Water from wet-cleaned floors is thrown up by the drive wheels of our vehicle. We need a wall that keeps it out of an electrical bay beside them.

The bay lies between two upright steel plates, 347 mm apart. Its floor is a steel shelf with its top 206 mm above the ground. The removable deck rests on the frame at 348 mm and must not bear on the wall. One bay in four receives a 6 mm sensor cable through the wall, 136 mm from the wall's middle and 304 mm above the ground, in a rubber grommet with a 17 mm bore. Every bay needs some air, as its electronics give off heat.

The wall carries no load. It becomes part of the welded and painted frame. 120 a year.

With no load to carry, the wall only has to close the gap and survive welding. I take 3 mm S235, laser-cut, which can be welded to heavier plates without burning through easily.

It is 345 mm wide and stands 140 mm high on the shelf. Its top is then at 346 mm, 2 mm below the deck, so the deck settles on the frame and not on the wall. A wall of the full 347 mm would have no play between the plates, and where welding has drawn them together it would not go in. A weld seam closes the 1 mm left at each side.

One 22 mm hole takes the cable's grommet. A second one at the same height, 136 mm to the other side of the wall's middle, is a vent, so that the bay with the cable gets air too. I cut both in every wall: where no cable passes, both are vents, and all four walls stay the same part. They sit 98 mm above the shelf, high in the wall.

The steel alone does not keep the water out. The wheels throw it upward, and it would pass the open 22 mm vents, the 5.5 mm left all round the cable in its grommet, and the 2 mm slot under the deck. So every hole without a cable is covered on the wheel side, after painting, by a stick-on membrane that passes air but no splashes. Through it the bay breathes as it warms and cools; most of the heat leaves through the steel round the bay. A slit rubber bush, 17 mm outside and 6 mm inside, closes the grommet round the cable. A soft foam strip 4 mm thick and 20 mm wide, stuck under the deck between the two plates, closes the slot and leaves the deck's weight on the frame.

The model, in CadQuery:

```python
"""Splash wall. Shuts a side bay off from the wheels. Its two holes are vents under stick-on membranes, and in one bay the first is the way of the sensor's cable. Origin on the ground under its middle, Y up."""

import cadquery as cq

FRAME_TOP = 348
GROMMET_HOLE = 22
SHELF_CLIPS = [(110, -38, 90), (-80, -38, 90), (-136, 72, 0)]
WEB_T = 10
RAIL_Z = 200
BULKHEAD_X = 178
RIB_X = 535
SHELF_T = 6
SHELF_L = RIB_X - BULKHEAD_X - WEB_T
WALL_T, WALL_TOP, WALL_HOLE = 3, FRAME_TOP - 2, (SHELF_CLIPS[2][0], 304)  # splash walls
WALL_PLAY = 1  # at each side, closed by the weld seam

wall = (
    cq.Workplane("XY")
    .center(0, (RAIL_Z + SHELF_T + WALL_TOP) / 2)
    .rect(SHELF_L - 2 * WALL_PLAY, WALL_TOP - RAIL_Z - SHELF_T)
    .extrude(WALL_T)
    .faces(">Z")
    .workplane(origin=(0, 0, WALL_T))
    .pushPoints([WALL_HOLE, (-WALL_HOLE[0], WALL_HOLE[1])])
    .hole(GROMMET_HOLE)
)

result = wall
```
